A drone carries its detector in two plastic hangers, released by pulling two pins. Your part joins those hangers to the aircraft's belly. Datum: the flat belly surface at the aircraft's centre, x right, y forward, depth downward.

- Belly: M3 threads at (±20, -66) and (±20, -30).
- Hangers: 12 mm thick, 70.6 mm wide over their sides, centred at y = -61 and -23. Their tops lie 2.6 mm below the belly, and are open between x = -24 and 24, which leaves room for screw heads.
- Pins: 4 mm, lying along x, 8.5 mm below the belly. Their grip between head and sprung ball is 76 mm, so they must be held at both ends.

Load: 18 N hanging, doubled in a hard landing. The detector's tube lies below, its top 20 mm under the belly. Rain and frequent handling. 10,000 a year.

The pins need two parallel sides, and the belly needs a flat top: a channel. Its section is constant, so it is sawn from a 6063-T6 extrusion and drilled, with no bending and no mould.

The pins' grip sets the width at 76 mm. Walls of 2.5 mm then leave 71 mm inside, 0.2 mm a side over the hangers. The sides reach 14 mm down, which leaves about 3.5 mm of metal below each pin hole and stays clear of the tube. A length of 64 mm covers both hangers and all four screws.

The top has four 3.4 mm holes, and each side has two of 4.1 mm, close on the pins.

At 36 N each side carries 18 N, 18 mm out from the screws. That is 324 N mm on a section modulus of 64 x 2.5² / 6 = 67 mm³, or 5 MPa. Stiffness and handling set the wall, not strength.

CAD program (CadQuery, mm):

```python
"""Payload rail. Origin: the detector's axis, 52.5 mm below the belly at the aircraft's centre; z points up."""

import cadquery as cq

SIDES = (1, -1)


def both(*spots):
    """Each spot and its mirror image across the middle."""
    return [(s * p[0], *p[1:]) for p in spots for s in SIDES]


def whole(half):
    """A symmetric outline from its right half."""
    return [*half, *((-p[0], *p[1:]) for p in half[::-1] if p[0])]


DECK_Z = 292
BELLY_Z = -41
ACCESSORY_POINTS = both((20, -66), (20, -30))  # M3
POD_Z = 198.5
HANGER_Y = (-61, -23)
HANGER_PIN_Z = 44
POD_TOP = DECK_Z + BELLY_Z - POD_Z
CHANNEL, CHANNEL_Y = (76, 14, 2.5), (-74, -10)

RAIL_SECTION = whole([
    (CHANNEL[0] / 2 - CHANNEL[2], POD_TOP - CHANNEL[2]),
    (CHANNEL[0] / 2 - CHANNEL[2], POD_TOP - CHANNEL[1]),
    (CHANNEL[0] / 2, POD_TOP - CHANNEL[1]),
    (CHANNEL[0] / 2, POD_TOP),
])

rail = (
    cq.Workplane("XZ", origin=(0, CHANNEL_Y[1], 0))
    .polyline(RAIL_SECTION)
    .close()
    .extrude(CHANNEL_Y[1] - CHANNEL_Y[0])
)

# accessory holes in the top
rail = (
    rail.copyWorkplane(cq.Workplane("XY", origin=(0, 0, POD_TOP)))
    .pushPoints(ACCESSORY_POINTS)
    .hole(3.4, 4)
)

# hanger pin holes through both sides
rail = (
    rail.copyWorkplane(cq.Workplane("YZ", origin=(CHANNEL[0] / 2, 0, 0)))
    .pushPoints([(y, HANGER_PIN_Z) for y in HANGER_Y])
    .hole(4.1)
)

result = rail
```
